The lower cover of a robot mower closes the nose and both sides ahead of the rear wheels. Measure from the ground under the rear axle, x forward. Above it lies the shell, whose edge is 123 mm high at x = 482 and rises 0.082 mm per mm rearward; the outsides are flush there, through (482, 0), (473, ±106), (426, ±173), (320, ±195) and (145, ±205). The 220 mm rear wheels turn about a height of 110. A charging mouth, 152 wide, reaches down to 109 in the nose. The chassis offers four screw bosses that face down, at (352, ±175) 130 high and (186, ±176) 144 high. The front fork sweeps a radius of 62 to 64 about x = 401. Grass must pass 65 mm below. It meets trees first, with 18 kg at 0.6 m/s (3.2 J), in sun and rain; 30,000 a year.

The skirt must take knocks and sun and hide its screws, so it is one ASA moulding with a 3 mm wall.

- **Draw:** the walls widen upward, so the core lifts out like a tray's, although the hem turns inward along each side. That 3 mm ledge stiffens the long free edge and carries the screw towers.
- **Towers:** four hollow towers, 63 and 77 mm tall, reach from the hem at 67 to the chassis bosses. The screw goes up inside: the 9.4 mm bore passes its head, and a 3 mm end wall takes the clamp load. A 2.5 mm web ties each tower to the side.
- **Edges:** 0.3 mm of gap to the shell and under the mouth. The wheel arch has a radius of 121, 11 mm clear of the tyre.
- **Nose:** below 97 it falls back at 22 degrees, and still clears the fork by over 2 mm at the hem.

The part in CadQuery (millimetres):

```python
"""Skirt."""

import math
import cadquery as cq

AXLE_Z = 110
WALL = 3
THIN = 2.5
DRAFT, FINE_DRAFT = 1, 0.6
SHUT_OFF = 3  # the lean of an upright edge along which the mould's halves shut on each other
CORNER_R = WALL / 2
GAP = 0.3  # between covers
LARGE_CLEAR = 4.4  # clearance hole for the large thread-forming screws
TOWER_D = 14.4
NOSE_X = 482
HEM_Z = 67
SEAM_NOSE_Z, SEAM_SLOPE = 123, 0.082
ARCH_R = 121
FOOT_Z = 108
SHELL_LINES = [
    ((483, 0), (481, 0, 145), (478, 0, 166), (455, 0, 186), (452, 0, 191), (395, 0, 227)),
    ((481, 55), (479, 55, 145), (476, 54, 166), (453, 50, 186), (450, 49, 191), (392, 42, 227)),
    ((474, 106), (472, 105, 146), (468, 103, 168), (445, 95, 188), (442, 94, 193), (386, 80, 228)),
    ((455, 147), (453, 145, 148), (448, 141, 172), (428, 127, 193), (425, 125, 198), (374, 107, 229)),
    ((427, 174), (425, 171, 151), (420, 166, 178), (403, 148, 199), (401, 146, 204), (354, 124, 232)),
    ((388, 190), (387, 186, 156), (384, 180, 188), (368, 160, 208), (367, 158, 212), (328, 132, 236)),
    ((320, 198), (320, 192, 162), (320, 185, 203), (305, 166, 220), (305, 163, 223), (280, 136, 242)),
    ((245, 199), (245, 193, 170), (245, 186, 219), (240, 167, 232), (240, 161, 236), (225, 138, 248)),
    ((188, 201), (184, 195, 178), (182, 187, 233), (180, 168, 241), (180, 159, 245), (175, 140, 253)),
    ((150, 207), (140, 202, 187), (136, 188, 244), (135, 171, 249), (135, 159, 252), (130, 141, 256)),
    ((112, 215), (98, 209, 203), (95, 189, 257), (95, 176, 259), (95, 164, 261), (92, 142, 255)),
    ((60, 216), (55, 211, 228), (50, 191, 270), (50, 182, 271), (50, 173, 272), (50, 144, 252)),
    ((0, 215), (0, 211, 239), (0, 192, 277), (0, 184, 278), (0, 177, 279), (0, 147, 250)),
    ((-60, 214), (-55, 210, 228), (-60, 193, 269), (-60, 185, 270), (-60, 176, 271), (-48, 146, 249)),
    ((-100, 213), (-95, 210, 204), (-105, 193, 246), (-105, 183, 248), (-105, 173, 250), (-80, 136, 243)),
    ((-126, 212), (-120, 209, 174), (-135, 193, 213), (-136, 179, 216), (-137, 165, 219), (-98, 123, 236)),
    ((-143, 209), (-133, 208, 146), (-149, 193, 179), (-150, 171, 191), (-151, 149, 203), (-107, 108, 230)),
    ((-158, 197), (-152, 198, 128), (-155, 187, 151), (-157, 157, 172), (-159, 127, 194), (-114, 91, 224)),
    ((-169, 150), (-167, 150, 124), (-165, 148, 138), (-165, 122, 164), (-164, 96, 190), (-120, 69, 219)),
    ((-177, 72), (-176, 72, 124), (-175, 70, 138), (-172, 60, 163), (-169, 50, 189), (-125, 37, 215)),
    ((-180, 0), (-178, 0, 124), (-177, 0, 138), (-174, 0, 163), (-171, 0, 189), (-127, 0, 214)),
]
CHIN_Z, CHIN_SLOPE = 97, 22  # the skirt's nose falls back below this height
HEM_LEDGE = [(128, 230, 0), (128, 172, 5), (360, 170, 30), (425, 128, 4), (455, 160, 0), (400, 230, 0)]  # the hem turns in along each side
CHIN_PLAN = [(481, 0), (479, 55), (472, 105), (455, 147), (432, 184), (390, 220), (300, 240), (150, 245), (60, 215), (15, 120), (5, 0)]
MOUTH_W, MOUTH_H, MOUTH_R, MOUTH_Z = 152, 38, 12, 128
SKIRT_POSTS = [(352, 175, 130), (186, 176, 144)]


def lean(height, draft=DRAFT):
    """How far a drafted wall moves in over that height."""
    return abs(height) * math.tan(math.radians(draft))


def polar(r, angle):
    return (r * math.cos(math.radians(angle)), r * math.sin(math.radians(angle)))


def both(*spots):
    """Each spot and its twin on the other side."""
    return [(x, side * y, *rest) for x, y, *rest in spots for side in (1, -1)]


def outline(corners, z=0, inset=0):
    """A closed wire through corners (x, y, radius), counter-clockwise, moved in by inset."""
    points, arcs = [cq.Vector(x, y, z) for x, y, _ in corners], []
    for k, corner in enumerate(corners):
        come = (points[k] - points[k - 1]).normalized()
        go = (points[(k + 1) % len(points)] - points[k]).normalized()
        turn = math.copysign(1, come.cross(go).z)
        mitre = cq.Vector(0, 0, 1).cross(come + go) / (1 + come.dot(go))
        tip, r = points[k] + mitre * inset, corner[2] - turn * inset if corner[2] else 0
        reach = r * math.tan(math.acos(come.dot(go)) / 2)
        arcs.append((r, tip - come * reach, tip + (mitre - mitre.normalized()) * (turn * r), tip + go * reach))
    edges = []
    for (r, start, middle, end), following in zip(arcs, arcs[1:] + arcs[:1]):
        if r:
            edges.append(cq.Edge.makeThreePointArc(start, middle, end))
        edges.append(cq.Edge.makeLine(end, following[1]))
    return cq.Wire.assembleEdges(edges)


def pin(d, top, foot, at):
    """A round boss or hole, d across at its top, widening toward its foot by the draft."""
    height = top - foot
    return cq.Solid.makeCone(d / 2, d / 2 + lean(height, FINE_DRAFT), height, cq.Vector(*at, top), cq.Vector(0, 0, -1))


def loops(lines, spacing):
    """Closed curves through character lines, in lengths of five stations; each line is its left half, from nose to tail."""
    steps = [math.dist(a, b) for a, b in zip(spacing, spacing[1:])]
    steps, rings = [*reversed(steps), *steps], []
    knots = [0.0]
    for step in steps:
        knots.append(knots[-1] + step)
    for line in lines:
        p = [cq.Vector(x, -y, z) for x, y, z in line[:0:-1]] + [cq.Vector(*point) for point in line]
        rates = [(b - a) / step for a, b, step in zip(p, p[1:], steps)]
        ways = [
            (rates[k - 1] * steps[k] + rates[k] * steps[k - 1]) / (steps[k] + steps[k - 1])
            for k in [*range(len(steps)), 0]
        ]
        rings.append([
            cq.Edge.makeSpline(p[k:k + 6], tangents=[ways[k], ways[k + 5]], parameters=knots[k:k + 6], scale=False)
            for k in range(0, len(steps), 5)
        ])
    return rings


def band(lines, spacing):
    """The solid within two character lines, both of them level."""
    low, high = loops(lines, spacing)
    faces = [cq.Face.makeRuledSurface(a, b) for a, b in zip(low, high)]
    faces += [cq.Face.makeFromWires(cq.Wire.assembleEdges(ring)) for ring in (low, high)]
    return cq.Solid.makeSolid(cq.Shell.makeShell(faces)).fix()


def shifted(plan, z, inset=0):
    """A half outline at height z, moved in by inset."""
    points, row = [cq.Vector(p[0], p[1], 0) for p in plan], []
    for k, point in enumerate(points):
        if point.y == 0:
            along = cq.Vector(0, 1 if k == 0 else -1, 0)
        else:
            along = (points[k + 1] - point).normalized() + (point - points[k - 1]).normalized()
        step = cq.Vector(0, 0, 1).cross(along).normalized() * inset
        row.append((point.x + step.x, point.y and point.y + step.y, z))
    return row


def seam_z(x):
    return SEAM_NOSE_Z + (NOSE_X - x) * SEAM_SLOPE


def shell_lines():
    foot, *lines = map(list, zip(*SHELL_LINES))
    return [[(x, y, FOOT_Z) for x, y in foot], *lines]


def wheel_arch():
    """Ahead of the wheel, its edge leaves the circle on a tangent."""
    (x, rise), foot = polar(ARCH_R, SHUT_OFF), 30
    mid_x, mid_rise = polar(ARCH_R, 45)
    return (
        cq.Workplane("XZ")
        .moveTo(0, foot)
        .lineTo(x + lean(AXLE_Z + rise - foot, SHUT_OFF), foot)
        .lineTo(x, AXLE_Z + rise)
        .threePointArc((mid_x, AXLE_Z + mid_rise), (0, AXLE_Z + ARCH_R))
        .close()
        .extrude(300, both=True)
    )


def under_seam(drop=0):
    """All that lies between the hem and the shell's lower edge."""
    return (
        cq.Workplane("XZ")
        .polyline([(100, HEM_Z), (560, HEM_Z), (560, seam_z(560) - drop), (100, seam_z(100) - drop)])
        .close()
        .extrude(300, both=True)
    )


def mouth_notch():
    """The skirt's share of the opening for the mouth; its ends lean out toward the seam."""
    rise, r = MOUTH_H / 2 + GAP, MOUTH_R + GAP
    half = MOUTH_W / 2 - 0.6
    wide = half + lean(2 * rise, SHUT_OFF)
    return (
        cq.Workplane("YZ", origin=(440, 0, 0))
        .polyline([(-half, MOUTH_Z - rise), (half, MOUTH_Z - rise), (wide, MOUTH_Z + rise), (-wide, MOUTH_Z + rise)])
        .close()
        .extrude(120)
        .edges("|X").edges("<Z")
        .fillet(r)
    )


def skirt_body(inset=0):
    foot, lip = shell_lines()[:2]
    seam = []
    for a, b in zip(foot, lip):
        share = min((seam_z(a[0]) - a[2]) / (b[2] - a[2]), 0.5)
        seam.append(tuple(m + (n - m) * share for m, n in zip(a, b)))
    levels = [
        [shifted(seam, z, inset + lean(1) * (seam_z(p[0]) - z))[k] for k, p in enumerate(seam)]
        for z in (HEM_Z - 8 - inset, 180 + inset)
    ]
    chin = band(
        [shifted(CHIN_PLAN, z, inset * 1.08 + lean(1, CHIN_SLOPE) * (CHIN_Z - z)) for z in (HEM_Z - 14, 190)],
        CHIN_PLAN,
    )
    return cq.Workplane(obj=band(levels, shell_lines()[2])).intersect(cq.Workplane(obj=chin))


skirt = (
    skirt_body()
    .intersect(under_seam(GAP))
    .cut(wheel_arch())
    .cut(skirt_body(WALL))
    .cut(mouth_notch())
)

# the ledges and ribs end in the middle of the wall
sole = skirt_body(WALL / 2)
ledge = cq.Workplane(
    obj=cq.Solid.makeLoft([outline(HEM_LEDGE, HEM_Z), outline(HEM_LEDGE, HEM_Z + WALL, lean(WALL, -2))], True)
).intersect(sole)
skirt = skirt.union(ledge).union(ledge.mirror("XZ"))

# the curved edges at the ledges' top are their inside corners with the wall
skirt = (
    skirt.edges(cq.selectors.BoxSelector((0, -300, HEM_Z + WALL - 0.1), (560, 300, HEM_Z + WALL + 0.1)))
    .edges("%BSPLINE")
    .fillet(CORNER_R)
)

# hollow stand-offs that take a screw from below, each with a rib to the wall
for x, y, z in both(*SKIRT_POSTS):
    way = math.copysign(1, y)
    rib = (
        cq.Workplane("XY", origin=(x, y + way * 15, HEM_Z))
        .rect(THIN, 30)
        .extrude(z - 6 - HEM_Z, taper=FINE_DRAFT)
        .intersect(sole)
    )
    skirt = (
        skirt.union(cq.Workplane(obj=pin(TOWER_D, z, HEM_Z, (x, y))))
        .union(rib)
        .cut(cq.Workplane(obj=pin(TOWER_D - 2 * THIN, z - WALL, HEM_Z - 1, (x, y))))
        .cut(cq.Workplane("XY", origin=(x, y, z - WALL)).circle(LARGE_CLEAR / 2).extrude(WALL))
    )

result = skirt
```
